Background: the turning half of a tabletop robot rides on one thin ball bearing, 50.8 x 63.5 x 6.35 mm. This piece holds the bearing's outer ring to the fixed base. Ten are made a year.

Heights count from the top of the steel plate on which both bearing and piece stand.

- The plate has 2.8 mm holes on a 76.5 mm circle, at 8, 45, 90, 135, 180, 225, 270 and 315°. It is screwed on from below.
- Round the foot, a plastic disc leaves an opening of 101 mm, but for one tongue that comes in to 83.1 mm. In the gap a stop pin in a rubber sleeve swings round with the turning half; it comes in to 85 mm across and down to 0.5 mm.
- A turning skirt, 72 mm inside, comes down to 3.5 mm. Its ceiling is at 8.05 mm.
- Outside the skirt, a flat lead sweeps past at 3.25 mm.
- The bearing's inner ring is 55.2 mm outside; the outer ring's land begins at 59.1 mm.
- The joint carries 35 N and a moment of 2.2 N m, which may lift one side of the ring.

A thin ring takes the shape of its seat, so the seat must be round and square to the flange. I turn the piece from steel and cut flange face, rim and seat in one chucking. It is blackened against rust.

The seat is 63.53 mm, which leaves 0.03 mm for retaining compound and puts no squeeze on the ring. A 1.2 mm lip at the top, open to 60.5 mm, keeps the ring from lifting; the plate closes the other side. The body is 71 mm outside, with a wall of 3.7 mm, and runs 0.5 mm clear of the skirt and its ceiling.

The flange is 82.5 mm across and 3 mm thick, so skirt and lead pass over it. Its eight M2.5 threads go right through, and short screws must end inside them. The weight presses the ring on the plate and pulls at no screw, so the worst load per screw is about 2 x 2.2 / (8 x 0.038) = 14 N.

The model, in FreeCAD:

```python
"""Bearing housing. The outer ring is set in it with retaining compound, and shut in between its lip and the base plate."""

import FreeCAD as App
import Part
from FreeCAD import Vector

SHEET = 3  # the steel flange is as thick as the plastic disc round it
EDGE = 0.4
KEY_TURN = 8  # the first hole of each pattern in the pan joint stands so many degrees on, so that its pieces fit one way only
RACE_D = 63.5
RACE_WIDE = 6.35
LIP = 1.2
OUTER_LIP_D = 60.5
HOUSING_SEAT, HOUSING_D, HOUSING_FLANGE_D, HOUSING_CIRCLE, HOUSING_SCREWS = RACE_D + 0.03, 71, 82.5, 76.5, 8


def keyed(circle, count, start=0):
    """Places evenly round a circle, but for the first."""
    return [
        App.Rotation(Vector(0, 0, 1), start + 360 * k / count + KEY_TURN * (k == 0)).multVec(Vector(circle / 2, 0, 0))
        for k in range(count)
    ]


HOUSING_PLACES = keyed(HOUSING_CIRCLE, HOUSING_SCREWS)

housing = Part.makeCylinder(HOUSING_FLANGE_D / 2, SHEET)
housing = housing.fuse(Part.makeCylinder(HOUSING_D / 2, RACE_WIDE + LIP)).removeSplitter()
housing = housing.cut(Part.makeCylinder(OUTER_LIP_D / 2, RACE_WIDE + LIP + 2, Vector(0, 0, -1)))
housing = housing.cut(Part.makeCylinder(HOUSING_SEAT / 2, RACE_WIDE)).removeSplitter()
housing = housing.makeChamfer(EDGE, [e for e in housing.Edges if abs(e.CenterOfMass.z) < 0.01])
for place in HOUSING_PLACES:
    housing = housing.cut(Part.makeCylinder(1.25, SHEET + 2, place - Vector(0, 0, 1)))

result = housing
Part.show(result)
```
